A cabinet door is held shut by a quarter-turn latch. This part sits on the latch's spindle and swings behind the door frame.

From the spindle's axis:
- The spindle has a 14 mm shoulder and ends in an 8 mm square, 4.7 mm long, with an M5 button-head screw in its end. The screw's head is 9.5 mm across.
- The frame's edge is 37 mm away, and the frame is 20 mm wide. Behind it, at 57 mm, stands a post that must not be touched during the swing.
- Seen from in front of the door, the frame is to the right of the spindle, and the part closes clockwise, from upright to level.
- With the door fully home, the part's front face just touches the back of the frame. Before that, a foam seal holds the door about 1 mm out, and the latch must pull it in.
- Pull at the frame: 150 N.
- Opened by hand, indoors, in oily air. 200 a year.

The tongue has to pull as well as hold, so its leading long edge carries a ramp on the face toward the frame: 3 mm high at 20°, about 8 mm wide. The rounded corner meets the frame first, and there the ramp is 2.6 mm high. That catches the frame with the door 1 mm out and leaves 1.6 mm for error.

It reaches 50 mm from the spindle, so 13 mm lie behind the frame. With 6 mm corner radii its furthest point swings at under 51, clear of the post.

The thickness is 5 mm, a little more than the 4.7 mm square, so the screw clamps the tongue and not the spindle. The hole is 8.2 square. The weakest section runs through it, and 150 N x 43 mm gives about 120 MPa there, half the yield of S235. The 26 mm width leaves 9 mm of steel on each side of the hole.

It is laser cut, the ramp is ground on, and zinc keeps off rust.

The part in build123d (millimetres):

```python
"""Latch tongue, as it stands when shut. The spindle's axis is Z, and the face toward the frame is z = 0; X runs to the frame, and Y down."""

import math
from build123d import *

TONGUE, TONGUE_REACH, TONGUE_T, SPINDLE_SQUARE = 26, 50, 5, 8
TONGUE_RAMP, RAMP_ANGLE = 3, 20  # draws the door onto its gasket


def tongue_outline():
    with BuildSketch() as sketch:
        with Locations(((TONGUE_REACH - TONGUE / 2) / 2, 0)):
            RectangleRounded(TONGUE_REACH + TONGUE / 2, TONGUE, 6)
        Rectangle(SPINDLE_SQUARE + 0.2, SPINDLE_SQUARE + 0.2, mode=Mode.SUBTRACT)
    return sketch.sketch


with BuildPart() as tongue:
    extrude(tongue_outline(), TONGUE_T)
    with BuildSketch(Plane.YZ):
        Polygon((TONGUE / 2 - TONGUE_RAMP / math.tan(math.radians(RAMP_ANGLE)), 0), (TONGUE / 2, 0), (TONGUE / 2, TONGUE_RAMP), align=None)
    extrude(amount=TONGUE_REACH, both=True, mode=Mode.SUBTRACT)

result = tongue.part
```
